- Houses a drone's cells and slides into a tray on the aircraft.
- Datum: middle of the pack's underside; y rearward.
- Contents: a finished block of cells, 74.8 mm wide, 180.9 long and 65.4 high, 1.9 kg, with 0.3 mm paper below and a 2 mm foam pad above. It goes in from the front, and its circuit board and socket take up the last 15 mm before the mouth. A separate lid, 2 mm thick, closes that end, and stops on it hold the block back.
- Tray groove below: 5.6 mm deep, 48.6 mm wide at the bottom, 39.4 at the top, flanks at 45 degrees. Its floor lies 6 mm below the datum.
- In the groove, two blocks reach 14 mm either side of the middle and end in rubber bumpers at y = 56.8. They must stop the pack, and keep out a reversed one.
- A latch 14 mm wide rises at y = 66.1.
- A receiver stands 49 mm to one side of the middle.
- Shocks of 3 g on the aircraft, rain, -20 to 45 °C; 120 a year.

One seamless sleeve keeps water out on five sides and leaves a single joint, at the lid. It is printed in ASA with 2 mm walls, 88 x 71 mm outside, which clears the receiver by 5 mm.

Inside, 67 mm of height squeezes the foam pad by 0.7 mm, so the cells can't shake up and down. Lengthwise the lid's stops hold them, with 0.4 mm of play. Four ribs guide the block's sides with 0.3 mm of play, and taper near the mouth to lead it in.

The shoe is part of the print. Two rails, 30 mm apart, pass the tray's blocks. A bar joins them from y = 56 to 66: its front meets the bumpers and its back the latch. If the pack is reversed the bar strikes the blocks first. The rails' noses taper over 12 mm to find the groove.

The case prints standing on its closed end. A pull on the rails then acts within the layers and doesn't peel them apart. Only the bar needs support.

The part in CadQuery (millimetres):

```python
"""Battery case. A seamless sleeve: the wired block of cells slides in from the front."""

import cadquery as cq

PACK = (88, 200, 71)
PACK_WALL = 2
PACK_ROUND = 3
CELL_LENGTH = 70.2
BUS = 0.3
HOLDER = 2
RIB = 1.6
RIB_Z = (5, 65)
DOVETAIL = 6
DOVETAIL_HALF = 24
DOVETAIL_Y = (-70, 66)
RAIL_GAP, CROSS_BAR, LEAD_IN = 30, 10, (12, 3, 1.5)  # between the shoe's two rails; their bar; the length, side and rise of the rails' noses, whose side is drawn 0.5 less
PACK_MOUTH, CORE_HALF = PACK_WALL - PACK[1] / 2, CELL_LENGTH / 2 + BUS + HOLDER


def pack_block(y, length, inset=0):
    """The battery's rounded section, extruded forward from this y."""
    return (
        cq.Workplane("XZ", origin=(0, y, PACK[2] / 2))
        .rect(PACK[0] - 2 * inset, PACK[2] - 2 * inset)
        .extrude(length)
        .edges("|Y")
        .fillet(max(PACK_ROUND - inset, 0.8))
    )


def dovetail(y, play=0, rise=0):
    """The shoe's section at this y, from its underside up; at the nose it is narrower, and its underside higher."""
    half = DOVETAIL_HALF + play
    side = [(half, rise), (half, max(rise, 0) + 1), (half - DOVETAIL + 1, DOVETAIL)]
    outline = side + [(-x, z) for x, z in side[::-1]]
    return cq.Wire.makePolygon([cq.Vector(x, y, z) for x, z in outline], close=True)


def battery_shoe():
    """Two rails with tapered noses, joined at the rear by a bar, which keeps a reversed pack out of the tray."""
    (front, rear), (nose, side, rise) = DOVETAIL_Y, LEAD_IN
    sections = [dovetail(front, 0.5 - side, rise), dovetail(front + nose), dovetail(rear)]
    gap = (
        cq.Workplane("XY")
        .box(RAIL_GAP, PACK[1], 3 * DOVETAIL)
        .translate((0, rear - CROSS_BAR - PACK[1] / 2, 0))
    )
    return cq.Workplane(obj=cq.Solid.makeLoft(sections, True)).cut(gap)


rear, inner = PACK[1] / 2, PACK[0] / 2 - PACK_WALL
case = pack_block(rear, rear - PACK_MOUTH).cut(pack_block(rear - PACK_WALL, PACK[1], PACK_WALL))

# ribs that centre the cells
rib = [(inner, PACK_MOUTH + 5), (inner, rear - 1), (CORE_HALF + 0.3, rear - 1), (CORE_HALF + 0.3, PACK_MOUTH + 13)]
for z in RIB_Z:
    for way in (-1, 1):
        case = case.union(
            cq.Workplane("XY", origin=(0, 0, z))
            .polyline([(way * x, y) for x, y in rib])
            .close()
            .extrude(RIB / 2, both=True)
        )

case = case.union(battery_shoe().translate((0, 0, -DOVETAIL)))

result = case
```
